A flat cable, 9 wide and 1.2 thick, rises through an open notch in the rear face of a moving carriage. The notch is 14 wide and 7.5 deep. Just behind the carriage is the edge of a slot in a fixed beam wall, and the cable must never bulge out far enough to rub on it. We need something to close the notch.

Datum: the middle between two M2.5 threads in the carriage's rear face, 46 apart on a level line. The notch is centred 1.5 to the right of it. The carriage's underside is 3.5 below the line. The cable turns rearward 3.1 above it, and must stay free there. The carriage ends 27 to the right, and the beam's wall is 7.5 behind the face. The only load is the cable's own spring. 400 a year.

This only has to bridge a 14 mm notch against a soft cable, so a flat strip does it. I laser cut it from 1.5 mm 5052 sheet and tumble it so that no burr meets the cable.

It is 6 high. That reaches 3 above and below the line of the threads, short of the cable's turn at 3.1 and of the carriage's underside at 3.5. It still leaves 1.5 mm of metal beside the 2.9 mm holes. The length of 54 puts 4 mm beyond each hole's centre and ends flush with the carriage. The corners have a radius of 1.

With a button head of 1.4 mm on top, plate and screw stand 2.9 off the face, so 4.6 mm stays free to the beam's wall.

The part in CadQuery (millimetres):

```python
"""Foil plate. Keeps the flat cable in the carriage's notch, clear of the beam's slot."""

import cadquery as cq

CLEAR = {2: 2.4, 2.5: 2.9, 3: 3.4, 4: 4.5, 5: 5.5}
HOOK_W = 54
FOIL_PLATE_H = 6
FOIL_PLATE_T = 1.5
FOIL_PLATE_SCREW_X = 23

plate = (
    cq.Workplane("XY")
    .box(HOOK_W, FOIL_PLATE_H, FOIL_PLATE_T, centered=(True, True, False))
    .edges("|Z")
    .fillet(1)
    .faces(">Z")
    .workplane(origin=(0, 0, 0))
    .rarray(2 * FOIL_PLATE_SCREW_X, 1, 2, 1)
    .hole(CLEAR[2.5])
)

result = plate
```
